Five small gearboxes in a household robot start with the same gear on the motor's shaft; this is that gear.

- Shaft: 2 mm diameter with a flat 0.3 mm deep along its last 3.9 mm.
- Mate: an acetal gear of module 0.5 with 48 teeth, profile shift -0.3, 3 mm wide, at a centre distance of 15 mm. The stage reduces 4:1.
- Torque: 8 mN m in normal running, 22 mN m when the motor stalls; up to 7,000 rpm, both ways.
- The motors' bearings won't take a hard press fit.
- Greased, indoors.
- 1.5 million a year.

A ratio of 4:1 gives 12 teeth. With a profile shift of +0.3 they aren't undercut, and the shift cancels the mate's, so the 15 mm distance holds. The face is 3.6 mm wide and covers the mate's 3 mm with some to spare at both sides.

The bore decides the material. It has 0.08 mm of play, so that it slides on, and the flat drives it. At 22 mN m the flat's edge presses with about 42 MPa. Acetal would creep under that and work loose; steel doesn't. Retaining compound fills the play and holds the gear along the shaft.

At 1.5 million a year, cutting teeth and broaching a D-shaped bore one by one is slow. Metal injection moulding forms both at once. One end of the bore has a small lead-in. The tool parts at that end's face, with the teeth wholly in one half, so that no seam crosses the flanks and wears the acetal mate.

The model, in build123d:

```python
"""Motor pinion."""

from functools import cache
from math import acos, cos, degrees, pi, radians, sin, tan
from build123d import *

PINION = (0.5, 12, 0.3)
BACKLASH = 0.09
SHAFT_FLAT = 0.3
PINION_WIDTH = 3.6
SMALL_FACE = (8, 2, 2, 17)


class Via(tuple):
    """A point that an arc passes between two corners of an outline."""


def polar(r, angle, centre=(0, 0)):
    return centre[0] + r * cos(radians(angle)), centre[1] + r * sin(radians(angle))


def facing_up(wire):
    face = Face(wire)
    return face if face.normal_at().Z > 0 else Face(Wire([e.reversed() for e in wire.order_edges()[::-1]]))


def outline(*points):
    """A flat outline through corners (x, y) or (x, y, radius)."""
    edges, ring = [], [*points, points[0]]
    for k, point in enumerate(points):
        if isinstance(point, Via):
            edges.append(Edge.make_three_point_arc(ring[k - 1][:2], tuple(point), ring[k + 1][:2]))
        elif not isinstance(ring[k + 1], Via):
            edges.append(Edge.make_line(point[:2], ring[k + 1][:2]))
    face = Face(Wire(edges))
    for x, y, radius in (p for p in points if len(p) == 3 and p[2] > 0):
        face = face.fillet_2d(radius, [face.vertices().sort_by_distance((x, y, 0))[0]])
    return facing_up(face.outer_wire())


def oblong(x0, x1, y0, y1, radius=0, grow=0):
    x0, x1, y0, y1, radius = min(x0, x1) - grow, max(x0, x1) + grow, y0 - grow, y1 + grow, radius and radius + grow
    return outline((x0, y0, radius), (x1, y0, radius), (x1, y1, radius), (x0, y1, radius))


def disc(radius, at=(0, 0)):
    return Pos(*at) * Face(Wire.make_circle(radius))


def rise(outlines, z0, z1, draft=0, mode=Mode.ADD, on=Plane.XY):
    """Extrudes outlines from z0 to z1 of a plane; with draft they narrow toward z1."""
    faces = [on.location * Pos(0, 0, z0) * (face if z1 > z0 else -face) for face in (outlines if isinstance(outlines, list) else [outlines])]
    return extrude(faces, amount=abs(z1 - z0), taper=draft, mode=mode)


def sink(outlines, z0, z1, draft=0, on=Plane.XY):
    return rise(outlines, z0, z1, draft, Mode.SUBTRACT, on)


def turned(profile, places=((0, 0),), mode=Mode.ADD):
    """Revolves a profile of (r, z) about an upright axis at each place."""
    solid = revolve(Plane.XZ.location * outline(*profile), Axis.Z, mode=Mode.PRIVATE)
    if mode == Mode.PRIVATE:
        return Pos(*places[0]) * solid
    return add([Pos(*place) * solid for place in places], mode=mode)


def tooth_points(gear, k):
    """Tooth k of an involute gear, whose tooth 0 lies on +x."""
    module, count, shift = gear
    pitch, pressure = module * count / 2, radians(20)
    base, root, tip = pitch * cos(pressure), pitch - module * (1.25 - shift), pitch + module * (1 + shift)
    involute = lambda r: tan(acos(base / r)) - acos(base / r)
    half = lambda r: degrees((module * (pi / 2 + 2 * shift * tan(pressure)) - BACKLASH / 2) / (2 * pitch) + involute(pitch) - involute(max(r, base)))
    at = lambda r, side: polar(r, 360 * k / count + side * half(r))
    start = base if base > root + 0.1 else root
    middle = start + 0.45 * (tip - start)
    flank = lambda side: [at(root, side)] * (start > root) + [at(start, side), Via(at(middle, side)), at(tip, side)]
    return flank(-1) + flank(1)[::-1]


@cache
def teeth(gear):
    return outline(*[p for k in range(gear[1]) for p in tooth_points(gear, k)])


gear = PINION
face = SMALL_FACE

r = face[1] / 2 + 0.04
with BuildPart() as pinion:
    rise(teeth(gear), 0, PINION_WIDTH)
    sink(disc(r) & oblong(-2, r - SHAFT_FLAT, -2, 2), 0, PINION_WIDTH)
    turned([(0, 0), (r + 0.15, 0), (r - 0.35, 0.5), (0, 0.5)], mode=Mode.SUBTRACT)

result = pinion.part
```
